The cutting deck of a mower is raised by two cross shafts, which turn about 47 degrees between two fixed side walls. Each shaft end needs a support on the wall's inner face.

- The walls are 6 mm steel, 1168 mm apart inside. Round each shaft axis they have three 9 mm holes on a 50 mm circle, and no hole for the shaft.
- The shaft is 25 mm in diameter and ends 2 mm short of the wall. Cranks are already welded to it, so it can't be threaded in endwise.
- It turns in a flanged plastic bush: 28 mm outside and 21.5 mm long, of which 1.5 mm is a flange, 35 mm across, that faces the crank.
- The crank runs 42 mm from the wall, and a loose collar fills what is left between it and the bush.
- Radial load: up to 2400 N, in slow movements.
- Wet grass and mud.
- 1200 a year.

Since the shaft can't pass the walls, the support has to travel with it. This one slides over the shaft's end, goes in between the walls with it, and is then held by screws from outside. So the threads are in the block: three M8, tapped right through.

It is a plain ring, 70 mm outside and 22 mm long, with a 28 mm bore for the pressed bush. The length takes the bush up to its flange and leaves 20 mm to the crank for flange, collar and end play. On 25 x 21.5 mm the bush sees 2400 / 538 = 4.5 N/mm².

The outside diameter follows from the screws. It leaves 6 mm of steel beyond each thread and 7 mm between thread and bore.

Turning from bar suits a ring, and free-cutting steel turns, drills and taps quickly. Nothing is welded to it, so the lead and sulphur do no harm. Zinc plating protects it.

CAD program (CadQuery, mm):

```python
"""Bush block."""

import cadquery as cq

LEAD_IN = 0.8
BLOCK_D, BLOCK_L, BLOCK_BORE, BLOCK_PCD = 70, 22, 28, 50

r, R = BLOCK_BORE / 2, BLOCK_D / 2

result = (
    cq.Workplane("XZ")
    .polyline([
        (r + LEAD_IN, 0),
        (R - LEAD_IN, 0),
        (R, LEAD_IN),
        (R, BLOCK_L - LEAD_IN),
        (R - LEAD_IN, BLOCK_L),
        (r + LEAD_IN, BLOCK_L),
        (r, BLOCK_L - LEAD_IN),
        (r, LEAD_IN),
    ])
    .close()
    .revolve(360, (0, 0, 0), (0, 1, 0))
    .faces(">Z")
    .workplane(origin=(0, 0, 0))
    .polarArray(BLOCK_PCD / 2, 90, 360, 3)
    .hole(8)  # M8
)
```
